Robot joint, output side: this part connects the output bearing's inner ring to the next link. Heights count inward from the face that the link sits on.
- Link: flat face with a 48 bore that takes a spigot up to 3 long. Eight M6 screws on a 70 circle enter 10.4 deep. A 5 mm pin, half its 12 mm length in each part, sits at 42 radius, 12° on from one screw.
- Bearing inner ring: face at 12, 84 across, pilot bore 40 × 3 deep, eight M6 threads on a 70 circle.
- A cable tube, 21.94 outside and 18 inside, is bonded in from the bearing side and must stop at 0.
- Nothing but the spigot and the pin may stand out of the link's face.
- Loads: 346 Nm of torque and 313 Nm of tilt, both reversing.
- 400 pieces a year.

Both screw sets share the 70 circle, so they alternate every 22.5°. The bearing's screws have their heads sunk 6.5 into the link's face, with 5.5 of steel under them. The link's M6 threads run through the full 12.

Torque passes by friction: eight screws at 10 kN, 0.15 and 35 mm give 420 Nm against 346. The pin only sets the angle. Threads that are loaded both ways and undone for service ask for steel, so I turn the flange from 42CrMo4 and blacken it.

The outside is 92, which leaves 1.5 beyond the pin hole. A 47.95 spigot centres the link, and a 39.95 pilot, 2.5 long, centres the flange in the bearing. The bore is 22 for the cable tube and narrows to 18 in the spigot, so the tube stops on that lip while its own bore runs on without a step.

CAD program (FreeCAD, mm):

```python
"""Large output flange."""

import math
import FreeCAD as App
import Part
from FreeCAD import Vector

SLIP = 0.05
EDGE = 0.5
CLEAR = {3: 3.4, 4: 4.5, 5: 5.5, 6: 6.6, 8: 9}
HEAD = {3: 5.5, 4: 7, 5: 8.5, 6: 10, 8: 13}
SPIGOT_L = 3
PILOT_L = 2.5
PIN_CLOCK = 12

hub_d, hub_t = 92, 12
spigot_d, pilot_d = 48, 40
pin = (5, 12, 42)  # diameter, length, distance from the axis
link = (6, 70, 8)  # screw size, screw circle, count
hub = (6, 70, 8)
tube = (22, 18)


def polar(r, angle):
    return r * math.cos(math.radians(angle)), r * math.sin(math.radians(angle))


def circle(pcd, count, clock=0):
    """Places on a screw circle."""
    return [Vector(*polar(pcd / 2, clock + k * 360 / count), 0) for k in range(count)]


def sunk(m):
    """The counterbore that hides a cap screw's head."""
    return HEAD[m] + 0.5, m + 0.5


def drill(place, d, depth):
    """A hole that goes up from the hub's lower face."""
    return Part.makeCylinder(d / 2, depth + 1, place - Vector(0, 0, 1))


def pin_hole(place, pin):
    """Takes half of a pin: it stands on the floor of the hole that it is pressed into."""
    depth = pin[1] / 2
    return [drill(place, pin[0], depth), drill(place, pin[0] - 0.2, depth + 0.7)]


end = hub_t + PILOT_L
spigot_r, hub_r, pilot_r = (spigot_d - SLIP) / 2, hub_d / 2, (pilot_d - SLIP) / 2
tube_r, bore_r = tube[0] / 2, tube[1] / 2

# (radius, z) up the outside and down the bore, with each standing edge chamfered
points = [
    (spigot_r - EDGE, -SPIGOT_L),
    (spigot_r, -SPIGOT_L + EDGE),
    (spigot_r, 0),
    (hub_r - EDGE, 0),
    (hub_r, EDGE),
    (hub_r, hub_t - EDGE),
    (hub_r - EDGE, hub_t),
    (pilot_r, hub_t),
    (pilot_r, end - EDGE),
    (pilot_r - EDGE, end),
    (tube_r + EDGE, end),
    (tube_r, end - EDGE),
    (tube_r, 0),
    (bore_r + EDGE, 0),
    (bore_r, -EDGE),
    (bore_r, -SPIGOT_L + EDGE),
    (bore_r + EDGE, -SPIGOT_L),
]
profile = Part.Face(Part.makePolygon([Vector(r, 0, z) for r, z in points + points[:1]]))
flange = profile.revolve(Vector(0, 0, 0), Vector(0, 0, 1), 360)

# No screw of the next link lies at the bottom of its circle, where a driver reaches it worst.
link_clock = 22.5

cutters = []

# bearing screws
for place in circle(hub[1], hub[2], link_clock + 180 / hub[2]):
    cutters.append(drill(place, CLEAR[hub[0]], hub_t + 1))
    cutters.append(drill(place, *sunk(hub[0])))

# link threads
for place in circle(link[1], link[2], link_clock):
    cutters.append(drill(place, link[0], hub_t + 1))

# clocking pin
cutters += pin_hole(Vector(*polar(pin[2], link_clock + PIN_CLOCK), 0), pin)

result = flange.cut(cutters)
Part.show(result)
```
